Under a pool cleaner's lid, this frame holds the filter basket, the lid's hinges and the deck round them. Datum: x forward from mid-length, y left, z above the floor. It stands on a flat ledge at z 217.5, held by 3.5 mm screws from below at (-131, ±45), (-88, ±111) and (-42, ±109). The basket, 126 x 181 mm with 10.5 mm corners and centred on x -50.5, hangs by its rim at z 220 and weighs 40 N full. Two hinges 20 mm wide, at y ±34, turn on 4 x 30 mm pins at x 63, z 244; opened, they bear on second pins 13 mm from the first, while a hand may push the lid with 30 N, 190 mm out. The lid's catch, 10.6 mm wide, hooks under z 217.5 at x -122.5. Side frames clip in at x -54, -8 and 36, z 230, and a front cover screws down at (63, ±108, 229). Under its front half two pumps, at (60, ±62), draw water from the room round the basket. A fence closes that room at the front, and the pumps' volutes, parted at z 180, pass through it. The fence's lower half stands on the motor housing, its upper half belongs to this frame, and its ends meet the inner wall under the ledge. Outdoors, wet; 30,000 a year.

The open lid sets the strength. The hinges bear on the sides of the stop pins, which leaves a lever of about 12.3 mm, so 30 N at 190 mm puts 460 N on the two pins, 230 N each. Every pin sits in two lugs, about 3 mm thick at the stop pins, so the bearing pressure is 115 / (3 x 4) = 10 MPa. Ribs 13 mm high run back from the lugs to a cross rib over the whole tray and spread the leverage, which a bare 2.5 mm floor would take as local bending.

The frame is moulded in ASA for the sun. Deck and sunken tray are one piece. The tray's floor lies at z 220, and its opening clears the basket by 0.5 mm a side, so the rim hangs on it. The catch hooks through a slot behind the opening. Five 2.5 mm holes by the cross rib let air up and water down. Under the tray and its front lip hangs the fence's upper half, 0.4 mm clear of the volutes and 0.6 mm over the lower half.

Pin holes are 3.9 mm for a press fit. They and the clip windows lie across the mould's opening, so two slides form them.

The part in CadQuery (millimetres):

```python
"""Top frame."""

import math
import cadquery as cq

WALL, DRAFT, TAPER, GAP = 2.5, 0.6, 1, 0.25  # shell wall, draft of walls and of round features, half of a seam
CORNER_R, ROOT_R = WALL / 2, 0.6  # fillets between walls, and at the roots of ribs and bosses
SHUT_OFF = 3  # the lean of a free edge along which a mould's halves shut on each other
SIDES = (1, -1)  # left, right
FAR = 300


def polar(centre, radius, angle):
    return centre[0] + radius * math.cos(math.radians(angle)), centre[1] + radius * math.sin(math.radians(angle))


BELT = [(-185, 0), (-183, 42), (-177.5, 80), (-168, 108), (-152, 134), (-128, 153), (-98, 163), (-55, 170), (-5, 174), (40, 175), (78, 173), (110, 167), (137, 154), (156, 130), (167, 96), (173, 50), (175.5, 0)]
EAVES = [(-169, 0), (-166.5, 40), (-160, 75), (-151, 101), (-137, 124), (-116, 141), (-90, 153), (-52, 160), (-5, 164), (40, 165), (78, 163.5), (108, 158), (132, 146), (149, 123), (159, 91), (164, 48), (166, 0)]
SILL = (136.3, 0.106)
EAVES_LINE = (221.7, -0.053)
SEAM_X = 78
CROWN = [(-190, 228), (-160, 239.3), (-130, 247.4), (-100, 253.6), (-70, 257.4), (-40, 259.3), (-10, 259.4), (20, 258), (50, 254.7), (80, 249.7), (110, 242)]
CROWN_R = 610  # the top's curve across
DECK_EDGE = [(SEAM_X + 10, 129, 0), (-40, 128, 300), (-175, 107, 0)]
LID = [(-128.5, 0, 500), (-123.5, 93, 27), (-20, 100.5, 1.5), (-30, 127.3, 1.5), (30, 128, 3), (43, 88, 120), (48.5, 0, 400)]
LID_GAP = 0.8
HINGE = (63, 244)
HINGE_Y = 34
HINGE_W = 20
HINGE_T = 4.5
HINGE_PIN = 4
LID_OPEN, SPOKE_ANGLE, STOP_R, LUG_T, LUG_LINE = 95, 284, 13, 3.6, (257.9, -0.157)  # the open lid's hinges bear on a second pin
STOP = polar(HINGE, STOP_R, SPOKE_ANGLE - LID_OPEN - math.degrees(math.asin((HINGE_T + HINGE_PIN) / 2 / STOP_R)))
CATCH_X = -122.5
FENCE = [(12, 112.5), (86, 100), (86, 0)]
FENCE_T = 1.6
TRAY_Z = 220
TRAY_Y = 121
TRAY_R = 1.1
TRAY_FRONT = 72
TRAY_RIB_X = 19
LIP_Y = 104.5
TOP_SCREWS, COVER_SCREWS, COVER_SEAT = [(-131, 45), (-88, 111), (-42, 109)], [(63, 108)], 229
FRAME_CLIPS = [(-54, 118), (-8, TRAY_Y + WALL), (36, TRAY_Y + WALL)]
FRAME_CLIP_Z = 230
CLIP_W, CLIP_T, BARB = 10, 2, 0.7
BASKET_X = (-113.5, 12.5)
BASKET_Y = 90.5
BASKET_R = 10.5
HOUSING_X = (26, 127)
HOUSING_Y = 107
HOUSING_Z = (25, 143)
HOUSING_WALL = 3
HOUSING_FLANGE = 13
LID_TOP = HOUSING_Z[1] + HOUSING_WALL
PUMP_AT = (60, 62)
PUMP_Z = 180
SCROLL_R, TONGUE_ANGLE, DUCT_HEADING, DUCT_OFFSET, DUCT_HALF, DUCT_L = (33.5, 52), 100, 135, 28.5, 16.5, 140
MOUTH = [(FAR, 32), (38, 32), (19, 20), (1, 0)]  # above the parting, the ducts' rear walls turn out along the outlet's edge
MOUTH_FRONT = 45  # and so do their front walls
VOLUTE_WALL = 2
VOLUTE_HALF = 15
MOUTH_HALF = 31
FLARE = (38, 98)
SMALL = 2.9
MIDDLE = 3.5


def lean(depth, draft=DRAFT):
    return abs(depth) * math.tan(math.radians(draft))


def level(line, x, lift=0):
    return line[0] + line[1] * x + lift


def band(line, width):
    """The outline of a wall along an open line."""
    points = [cq.Vector(*point) for point in line]
    ways = [(b - a).normalized() for a, b in zip(points, points[1:])]
    mitres = [(a + b) * (1 / (1 + a.dot(b))) for a, b in zip(ways[:1] + ways, ways + ways[-1:])]
    left, right = ([(p.x - side * m.y * width / 2, p.y + side * m.x * width / 2) for p, m in zip(points, mitres)] for side in SIDES)
    return left + right[::-1]


def both(half):
    """An outline from its left half; corners on the middle line stand once."""
    return half + [(u, -v, *rest) for u, v, *rest in half[::-1] if v]


def rect(u, v, radius=0):
    return [(u[0], v[0], radius), (u[1], v[0], radius), (u[1], v[1], radius), (u[0], v[1], radius)]


def about(middle, size):
    return middle - size / 2, middle + size / 2


def outline(corners, grow=0):
    """A closed wire through rounded corners, moved out by grow."""
    points = [cq.Vector(c[0], c[1]) for c in corners]
    hand = math.copysign(1, sum(a.cross(b).z for a, b in zip(points, points[1:] + points[:1])))
    marks = []
    for k, point in enumerate(points):
        into, out = (point - points[k - 1]).normalized(), (points[(k + 1) % len(points)] - point).normalized()
        turn = math.atan2(into.cross(out).z, into.dot(out))
        mitre = cq.Vector(into.y + out.y, -into.x - out.x).normalized()
        corner = point + mitre * (hand * grow / math.cos(turn / 2))
        radius = 0
        if len(corners[k]) > 2 and corners[k][2]:
            radius = max(corners[k][2] + grow * math.copysign(1, turn * hand), 0.2)
        reach, sag = radius * abs(math.tan(turn / 2)), radius * (1 / math.cos(turn / 2) - 1)
        marks.append((corner - into * reach, corner - mitre * math.copysign(sag, turn), corner + out * reach))
    edges = []
    for (start, middle, end), following in zip(marks, marks[1:] + marks[:1]):
        if (end - start).Length > 1e-6:
            edges.append(cq.Edge.makeThreePointArc(start, middle, end))
        if (following[0] - end).Length > 1e-6:
            edges.append(cq.Edge.makeLine(end, following[0]))
    return cq.Wire.assembleEdges(edges)


def placed(corners, height, grow, plane):
    return outline(corners, grow).moved(cq.Location(plane) * cq.Location((0, 0, height)))


def stack(corners, levels, plane=cq.Plane.XY()):
    """A solid through an outline at several (height, growth)."""
    return cq.Workplane(obj=cq.Solid.makeLoft([placed(corners, height, grow, plane) for height, grow in levels], True))


def prism(corners, start, end, draft=DRAFT, grow=0, plane=cq.Plane.XY()):
    """An outline drawn from one height to another; it narrows by the draft on its way."""
    if not draft:
        face = cq.Face.makeFromWires(placed(corners, start, grow, plane))
        return cq.Workplane(obj=cq.Solid.extrudeLinear(face, plane.zDir * (end - start)))
    return stack(corners, [(start, grow), (end, grow - lean(end - start, draft))], plane)


def cone(d, start, end, at, draft=TAPER):
    """A boss or hole of diameter d at start; it narrows by the draft toward end."""
    length = abs(end - start)
    way = cq.Vector(0, 0, math.copysign(1, end - start))
    return cq.Workplane(obj=cq.Solid.makeCone(d / 2, d / 2 - lean(length, draft), length, cq.Vector(*at, start), way))


def block(x=(-FAR, FAR), y=(-FAR, FAR), z=(-FAR, FAR)):
    return cq.Workplane("XY", origin=(x[0], y[0], z[0])).box(x[1] - x[0], y[1] - y[0], z[1] - z[0], centered=False)


def under(line, lift=0):
    """All that lies under a sloping seam."""
    corners = [(-FAR, level(line, -FAR, lift)), (FAR, level(line, FAR, lift)), (FAR, -FAR), (-FAR, -FAR)]
    return cq.Workplane("XZ").polyline(corners).close().extrude(FAR, both=True)


def paired(places):
    return [(x, side * y) for side in SIDES for x, y in places]


def inside_corner(shape, edge):
    """Whether two faces meet at an edge in a sharp inside corner."""
    at = edge.positionAt(0.5)
    normals = [face.normalAt(at) for face in shape.Faces() if any(edge.isSame(other) for other in face.Edges())]
    a, b = normals[0], normals[-1]
    return a.cross(b).Length > 0.5 and shape.isInside(at + (a - b) * 0.01)


def boss(screw, top, foot, at):
    """The boss for a thread-forming screw that enters at top."""
    return cone(2.1 * screw, top, foot, at, -TAPER)


def pilot(screw, top, foot, at):
    """A long core pin tapers."""
    return cone(round(0.83 * screw, 1), top, foot, at)


def inset(plan, depth):
    """A half plan moved inward."""
    ring = [(plan[1][0], -plan[1][1]), *plan, (plan[-2][0], -plan[-2][1])]
    flat = [cq.Vector(p[0], p[1]) for p in ring]
    normals = [((p - a).normalized() + (b - p).normalized()).normalized() for a, p, b in zip(flat, flat[1:], flat[2:])]
    return [(p[0] + n.y * depth, p[1] - n.x * depth, *p[2:]) for p, n in zip(plan, normals)]


def laid(plan, line):
    return [cq.Vector(x, y, level(line, x)) for x, y in plan]


def closed(half):
    """A curve through a half ring and its mirror image; it starts at the front."""
    def whole(points):
        return points[::-1] + [(x, -y, *z) for x, y, *z in points[1:-1]]

    belt = whole(BELT)
    steps = [0.0]
    for a, b in zip(belt, belt[1:] + belt[:1]):
        steps.append(steps[-1] + math.dist(a, b))
    return cq.Wire.assembleEdges([cq.Edge.makeSpline([cq.Vector(*p) for p in whole(half)], periodic=True, parameters=steps)])


def flush_ring(height, depth=0):
    """Where the straight lines from the belt to the eaves, drawn on, meet a height."""
    lines = zip(laid(inset(BELT, 2), SILL), laid(EAVES, EAVES_LINE))
    return inset([(a + (b - a) * ((height - a.z) / (b.z - a.z))).toTuple() for a, b in lines], depth)


def crown_z(x, y):
    (x0, z0), (x1, z1) = next(span for span in zip(CROWN, CROWN[1:]) if x <= span[1][0] or span[1] == CROWN[-1])
    return z0 + (z1 - z0) * (x - x0) / (x1 - x0) - y * y / (2 * CROWN_R)


def flush(depth=0):
    """The body's outer side, as if it had no waist."""
    return cq.Workplane(obj=cq.Solid.makeLoft([closed(flush_ring(height, depth)) for height in (100, 265)], True))


def arch(x, middle, side, half, foot):
    """A section across the top: a parabola through its heights in the middle and at each side, closed down to foot."""
    left, right = cq.Vector(x, half, side), cq.Vector(x, -half, side)
    corners = [right, cq.Vector(x, -half, foot), cq.Vector(x, half, foot), left]
    bow = cq.Edge.makeBezier([left, cq.Vector(x, 0, 2 * middle - side), right])
    return cq.Wire.assembleEdges([bow, *(cq.Edge.makeLine(a, b) for a, b in zip(corners, corners[1:]))])


def crown(depth=0):
    """The top, over deck and lid."""
    half = 180
    return cq.Workplane(obj=cq.Solid.makeLoft([arch(x, z - depth, z - depth - half ** 2 / (2 * CROWN_R), half, 180) for x, z in CROWN]))


HOUSING = rect(HOUSING_X, (-HOUSING_Y, HOUSING_Y), 8)


def wall_end(gap=0):
    """Where the inner wall clears the housing's flange and meets the fences. Its edge leans back both ways from the pumps' middle."""
    tip = HOUSING_FLANGE + 0.4 - gap - lean(PUMP_Z - LID_TOP, SHUT_OFF)
    return stack(HOUSING, [(z, tip + lean(z - PUMP_Z, SHUT_OFF)) for z in (100, PUMP_Z, TRAY_Z)])


def tray(grow, floor):
    """The sunken tray under the lid and the front cover."""
    ear = LID[2][0] + 2
    shape = both(LID[:2] + [(ear, LID[2][1], 1.5 + WALL), (ear, TRAY_Y - LID_GAP, 3), (TRAY_FRONT, TRAY_Y - LID_GAP, 8)])
    return prism(shape, floor, 262, -TAPER, LID_GAP + grow - lean(250 - floor, TAPER))


def ear_room():
    """Over the tray's front half, for the lid's ears."""
    return prism(both([(LID[2][0] - 2.5, LID[2][1]), (LID[3][0] - 4, 130), (FAR, 130)]), 262, FRAME_CLIP_Z + 5, SHUT_OFF, 0.6)


def over_lip():
    """What lies over the tray's front lip; it widens upward."""
    foot, half = TRAY_Z - 1, LIP_Y + 0.5
    wide = half + lean(262 - foot, SHUT_OFF)
    section = cq.Workplane("YZ", origin=(TRAY_FRONT + 2, 0, 0)).polyline([(half, foot), (wide, 262), (-wide, 262), (-half, foot)]).close()
    return section.extrude(FAR - TRAY_FRONT - 2)


def scroll_r(angle):
    return SCROLL_R[0] + (SCROLL_R[1] - SCROLL_R[0]) * (angle - TONGUE_ANGLE) / (DUCT_HEADING + 270 - TONGUE_ANGLE)


DUCT = cq.Plane((*PUMP_AT, PUMP_Z), (*polar((0, 0), 1, DUCT_HEADING), 0), (*polar((0, 0), 1, DUCT_HEADING - 90), 0))  # x along the duct, y up


def volute_room(grow):
    """The left volute's passage above its parting."""
    steps, last = 10, DUCT_HEADING + 270
    step = (last - TONGUE_ANGLE) / steps
    angles = [TONGUE_ANGLE + (k + 0.5) * step for k in range(steps)]
    scroll = [(*polar(PUMP_AT, scroll_r(a) / math.cos(math.radians(step / 2)), a), (0.08 if a == angles[0] else 0.8) * scroll_r(a)) for a in angles]
    front, rear = (polar(PUMP_AT, DUCT_OFFSET + side * DUCT_HALF, DUCT_HEADING - 90) for side in SIDES)
    bend = polar(front, (MOUTH_FRONT - front[0]) / math.cos(math.radians(DUCT_HEADING)), DUCT_HEADING)
    end = polar(rear, DUCT_L, DUCT_HEADING)
    mouth = [(*bend, 8), (bend[0], end[1]), end]
    plan = [(*polar(PUMP_AT, SCROLL_R[0], TONGUE_ANGLE), 1 + 1.1 * grow), *scroll, *mouth]
    heights = [(-80, VOLUTE_HALF), (FLARE[0], VOLUTE_HALF, 30), (FLARE[1], MOUTH_HALF, 30), (150, MOUTH_HALF)]
    outlet = prism(both(MOUTH), FAR, -FAR, 0, grow, cq.Plane.XZ(origin=(0, 0, PUMP_Z)))
    return prism(plan, PUMP_Z, PUMP_Z + 40, TAPER, grow).intersect(prism(both(heights), -80, 80, 0, grow, DUCT)).intersect(outlet)


def fence(root, gap):
    """The upper half of the wall that the volutes pass through."""
    wall = prism(band(both(FENCE[:-1]), FENCE_T), PUMP_Z + gap, root, -DRAFT)
    room = volute_room(VOLUTE_WALL + gap)
    return wall.intersect(wall_end(0.5)).cut(room).cut(room.mirror("XZ"))


cheeks = [about(side * HINGE_Y + way * (HINGE_W + LUG_T + 0.6) / 2, LUG_T) for side in SIDES for way in SIDES]
under_top = crown(1.2)

# The deck behind and beside the lid
inside = (
    crown(WALL)
    .intersect(flush(WALL))
    .edges(cq.selectors.BoxSelector((-FAR, -FAR, TRAY_Z), (0, FAR, FAR)))
    .fillet(CORNER_R)
)
frame = (
    crown()
    .intersect(flush())
    .cut(under(EAVES_LINE, GAP))
    .cut(inside)
    .intersect(prism(both(DECK_EDGE + [(-190, DECK_EDGE[-1][1])]), 220, 262, grow=-GAP))
    .cut(prism(both(LID), 262, 225, grow=LID_GAP + 0.3))
    .cut(block(x=(LID[2][0], FAR)))
)

# The tray and its lip
pad = prism(rect((TRAY_FRONT, TRAY_FRONT + 3.5), (-TRAY_Y, TRAY_Y)), TRAY_Z - 1, 255).intersect(over_lip())  # gives the front wall draft over the lip
frame = (
    frame
    .union(tray(WALL, TRAY_Z - WALL).union(pad).intersect(under_top))
    .union(prism(rect((TRAY_FRONT, FENCE[1][0] + 2), about(0, 2 * LIP_Y), 2), TRAY_Z - WALL, TRAY_Z, 0))
    .cut(ear_room())
)


def under_deck(at):
    return abs(at.z + WALL - crown_z(at.x, at.y)) < 0.6


def on_lip(at):
    return at.x > TRAY_FRONT and abs(at.y) < 1


body = frame.val()
frame = (
    frame.edges()
    .filter(lambda e: (under_deck(e.positionAt(0.5)) or on_lip(e.positionAt(0.5))) and inside_corner(body, e))
    .fillet(CORNER_R)
)

# In the tray stand the hinges' lugs, on ribs that spread the open lid's leverage
standing = cq.Workplane()
for y in cheeks:
    standing.add(prism(rect((STOP[0] - 4.2, HINGE[0] + 5), y), TRAY_Z - 1, STOP[1] + 3.5).intersect(under(LUG_LINE)))
    standing.add(prism(rect((TRAY_RIB_X, TRAY_FRONT + 1.5), about(sum(y) / 2, 2.2)), TRAY_Z - 1, TRAY_Z + 13))
standing.add(prism(rect(about(TRAY_RIB_X, 2.2), about(0, 2 * TRAY_Y + 1)), TRAY_Z - 1, TRAY_Z + 14))
for at in paired(COVER_SCREWS):
    standing.add(boss(SMALL, COVER_SEAT, TRAY_Z - 1, at))
frame = (
    frame
    .union(standing)
    .cut(tray(0.3, TRAY_Z).cut(standing).faces("<Z").edges().fillet(TRAY_R))
    .cut(prism(rect(BASKET_X, (-BASKET_Y, BASKET_Y), BASKET_R), TRAY_Z + 1, TRAY_Z - 4, 0, 0.5))
    .cut(block((CATCH_X - 0.1, CATCH_X + 4.9), about(0, CLIP_W + 2), (TRAY_Z - 4, TRAY_Z + 1)))
)

# Fence, screw bosses and clip tabs
fence_root = cq.selectors.BoxSelector((15, -108, TRAY_Z - WALL - 0.1), (FENCE[1][0] + 1.5, 108, TRAY_Z - WALL + 0.1))
frame = frame.union(fence(TRAY_Z - 1, 0.4)).edges(fence_root).filter(lambda e: e.Length() > 50).fillet(ROOT_R)
tab = prism(rect(about(FRAME_CLIPS[0][0], 20), (FRAME_CLIPS[0][1] - WALL + 0.2, FRAME_CLIPS[0][1] - 0.1)), FRAME_CLIP_Z - 5, 255, -DRAFT).intersect(under_top)
hanging = cq.Workplane().add(tab).add(tab.mirror("XZ"))
for at in paired(TOP_SCREWS):
    hanging.add(boss(MIDDLE, TRAY_Z - WALL, 255, at).cut(tray(1, TRAY_Z - 1.5)).intersect(under_top))
frame = frame.union(hanging)

# let air up and water down
drains = [(TRAY_RIB_X + 4, y) for y in (0, HINGE_Y, -HINGE_Y, 2 * HINGE_Y, -2 * HINGE_Y)]
frame = frame.cut(cq.Workplane("XY", origin=(0, 0, TRAY_Z - 4)).pushPoints(drains).circle(2.5 / 2).extrude(4.5))

frame = frame.cut(cq.Workplane("XZ").pushPoints([HINGE, STOP]).circle((HINGE_PIN - 0.1) / 2).extrude(60, both=True))
openings = cq.Workplane()
for at in paired(COVER_SCREWS):
    openings.add(pilot(SMALL, COVER_SEAT, TRAY_Z - 3, at))
for at in paired(TOP_SCREWS):
    openings.add(pilot(MIDDLE, TRAY_Z - WALL, crown_z(*at) - 3.5, at))
for x, y in FRAME_CLIPS:
    window = block(about(x, CLIP_W + 0.4), (y - WALL - 1.5, y + 1.5), (FRAME_CLIP_Z - 0.05, FRAME_CLIP_Z + CLIP_T + BARB + 0.4))
    openings.add(window).add(window.mirror("XZ"))
frame = frame.cut(openings)

result = frame
```
